The quick coupling between a centrifuge's spindle and its exchangeable rotors. Heights count up from the rotor's seat.
- Rotor side, all open downward: a conical ring 25.0 mm across at 0, widening 20 degrees a side down to -2.5; a square of 16.4 mm, corners 1.5, up to 4; a 15 mm bore from there to the rotor's top at 6.
- Spindle side: a brass bush on the axis, 5 mm across and knurled from -3 to 7.5, and 9 mm across below -3. The shaft ends at 7.5 and needs a stop.
- Fixed screw heads reach up to -6.9.
- A rotor goes on and off by hand, with a 10 to 30 N pull, dozens of times a week. It may be put on slightly turned.
- Runs at 7,000 rpm, with up to 60 N mm of torque both ways, and must centre the rotor without play. 20,000 a year.

Repeated snapping and sliding suit acetal, injection-moulded round the bush so that there is no press fit to work loose.

A cone matching the ring centres the rotor. The flat shoulder stays 0.1 mm low, so the cone seats first. A 16 mm square drives with 0.2 mm play a side, and its upper edges are ramped to turn the rotor into line.

Two fingers hold it down. Each is 6 mm wide and 1.6 thick at its middle, rooted at -3, with a barb that stands 0.65 mm over the bore's edge. At 9.3 mm from root to barb, bending it clear strains it by 1.5 x 1.6 x 0.65 / 9.3² = 1.8%. The barb's underside is a ramp set 0.15 mm low, so it always presses the rotor down and yields to a firm pull. The pull is estimated at 22 N and needs testing.

The post keeps 1.9 mm of wall beside the bush and at least 2.7 mm over its end as the shaft's stop. The finger roots reach -5.5, 1.4 mm above the screw heads.

The part in FreeCAD (millimetres):

```python
"""Hub."""

import math
import FreeCAD as App
import Part
from FreeCAD import Vector

PLAY = 0.3
SEAT_R, SEAT_T, SEAT_CONE, SEAT_GAP = 12.5, 3, 20, 0.1  # a ring under each rotor centres on the hub's cone
ROOT_DROP = 5.5
SQUARE = 16
SOCKET_H = 4
BOSS_H = 6
BORE_D = 15
POST_H, POST_FLAT = 10.5, 4.5
FINGER_W, FINGER_IN, FINGER_H, FINGER_BARB = 6, 5.8, 9, 0.65
FINGER_NIP = 0.15  # the barbs press the rotor onto its seat
BUSH_D = 5
BUSH_L = 15.5
BUSH_DROP = 8
BUSH_ROOT_R = 0.4
BUSH_BREAK = 0.2
BUSH_HEAD_D = 9
BUSH_HEAD_L = BUSH_DROP - SEAT_T


def tan(degrees):
    return math.tan(math.radians(degrees))


def outline(points):
    """A closed wire through (u, v) or (u, v, corner radius)."""
    corners = []
    for i, (u, v, *radius) in enumerate(points):
        corner = Vector(u, v, 0)
        if not radius:
            corners.append((corner,))
            continue
        r = radius[0]
        before = (Vector(*points[i - 1][:2], 0) - corner).normalize()
        after = (Vector(*points[(i + 1) % len(points)][:2], 0) - corner).normalize()
        half = before.getAngle(after) / 2
        middle = (before + after).normalize()
        corners.append((corner + before * (r / math.tan(half)),
                        corner + middle * (r / math.sin(half) - r),
                        corner + after * (r / math.tan(half))))
    edges = []
    for i, corner in enumerate(corners):
        edges.append(Part.LineSegment(corners[i - 1][-1], corner[0]).toShape())
        if len(corner) == 3:
            edges.append(Part.Arc(*corner).toShape())
    return Part.Wire(edges)


def turned(points):
    """A body of revolution about z through (r, z)."""
    face = Part.Face(outline(points)).rotated(Vector(0, 0, 0), Vector(1, 0, 0), 90)
    return face.revolve(Vector(0, 0, 0), Vector(0, 0, 1), 360)


def rectangle(u0, u1, v0, v1, z, radius=0, inset=0):
    """A rectangular wire at height z, moved inward by inset."""
    u0, u1, v0, v1 = u0 + inset, u1 - inset, v0 + inset, v1 - inset
    points = [(u0, v0), (u1, v0), (u1, v1), (u0, v1)]
    if radius:
        points = [(u, v, radius - inset) for u, v in points]
    return outline(points).translated(Vector(0, 0, z))


def drawn(u0, u1, v0, v1, start, end, draft, radius=0):
    """A rectangular prism along z, narrowing from start to end."""
    inset = abs(end - start) * tan(draft)
    return Part.makeLoft([rectangle(u0, u1, v0, v1, start, radius),
                          rectangle(u0, u1, v0, v1, end, radius, inset)], True, True)


def hub_finger():
    """One snap finger on its root, toward +y: 40 degrees to press a rotor on, 55 to pull it off."""
    tip = BORE_D / 2  # the barb has the bore's curve, so that it bears evenly when bent in
    r, catch = tip - FINGER_BARB, BOSS_H - FINGER_NIP + FINGER_BARB * tan(35)
    side = Part.Face(outline([(POST_FLAT - 1, -ROOT_DROP), (10, -ROOT_DROP), (10, FINGER_H), (FINGER_IN + 0.1, FINGER_H),
                              (FINGER_IN - 0.05, -SEAT_T, 0.5), (POST_FLAT - 1, -SEAT_T)]))
    side = side.rotated(Vector(0, 0, 0), Vector(1, 1, 1), 120)  # u along y, v along z
    blade = side.translated(Vector(-FINGER_W, 0, 0)).extrude(Vector(2 * FINGER_W, 0, 0))
    blade = blade.common(drawn(-FINGER_W / 2, FINGER_W / 2, 0, 12, -ROOT_DROP, POST_H, 0.6))
    blade = blade.fuse(Part.makeBox(20, 3, ROOT_DROP - SEAT_T, Vector(-10, 2.5, -ROOT_DROP))).removeSplitter()
    finger = turned([(0, -ROOT_DROP), (r - 0.2, -ROOT_DROP), (r - 0.1, BOSS_H - FINGER_NIP - 0.1 * tan(35)), (tip, catch), (tip, catch + 0.6),
                     (tip - 1, catch + 0.6 + tan(50)), (r - 0.5, FINGER_H), (0, FINGER_H)])
    return finger.translated(Vector(0, FINGER_BARB, 0)).common(blade).removeSplitter()


def hub_pocket():
    """Cores out square and post from below, beside the bush."""
    return drawn(BUSH_HEAD_D / 2 + 0.1, BORE_D / 2 - 1.3, -2.2, 2.2, -SEAT_T, BOSS_H, 0.6, 0.5)


def seat_r(z):
    return SEAT_R - z * tan(SEAT_CONE)


def bush_outside():
    """The room that the bush takes up; the knurl on its stem is drawn plain."""
    r, head = BUSH_D / 2, BUSH_HEAD_D / 2
    return turned([(0, 0), (head, 0), (head, BUSH_HEAD_L), (r, BUSH_HEAD_L, BUSH_ROOT_R), (r, BUSH_L - BUSH_BREAK), (r - BUSH_BREAK, BUSH_L), (0, BUSH_L)])


def make_hub():
    post_r, half, ramp = BORE_D / 2 - 0.1, SQUARE / 2, 1.7
    top = SOCKET_H - PLAY
    hub = Part.makeLoft([
        rectangle(-half, half, -half, half, -SEAT_GAP, 1.5),
        rectangle(-half, half, -half, half, top - ramp, 1.5, (top - ramp + SEAT_GAP) * tan(0.6)),
        rectangle(-half, half, -half, half, top, 1.5, (top + SEAT_GAP) * tan(0.6) + ramp * tan(35)),  # ramps that turn a rotor into line
    ], True, True)
    hub = hub.fuse(turned([(0, -SEAT_T), (seat_r(-SEAT_T), -SEAT_T), (seat_r(-SEAT_GAP), -SEAT_GAP, 0.6), (post_r + 0.05, -SEAT_GAP),
                           (post_r - 0.02, BOSS_H + 0.8), (post_r - 1.9, POST_H, 0.6), (0, POST_H)])).removeSplitter()
    notch = drawn(-FINGER_W / 2 - 1.8, FINGER_W / 2 + 1.8, POST_FLAT - 0.1, 10, POST_H + 0.5, -SEAT_T, 0.6)
    flat = drawn(-post_r, post_r, POST_FLAT - 0.1, 9.8, POST_H + 0.5, top, 0.6)
    finger = hub_finger()
    pocket = hub_pocket()
    centre, axis = Vector(0, 0, 0), Vector(0, 0, 1)
    for angle in (0, 180):
        hub = hub.cut(notch.rotated(centre, axis, angle))
        hub = hub.cut(flat.rotated(centre, axis, angle)).removeSplitter()
        hub = hub.fuse(finger.rotated(centre, axis, angle)).removeSplitter()
        hub = hub.cut(pocket.rotated(centre, axis, angle))
    hub = hub.cut(turned([(1, POST_H), (1.2, POST_H - 0.3), (2, POST_H - 0.3), (2.3, POST_H)]))
    hub = hub.cut(bush_outside().translated(Vector(0, 0, -BUSH_DROP)))
    return hub.removeSplitter()


result = make_hub()
Part.show(result)
```
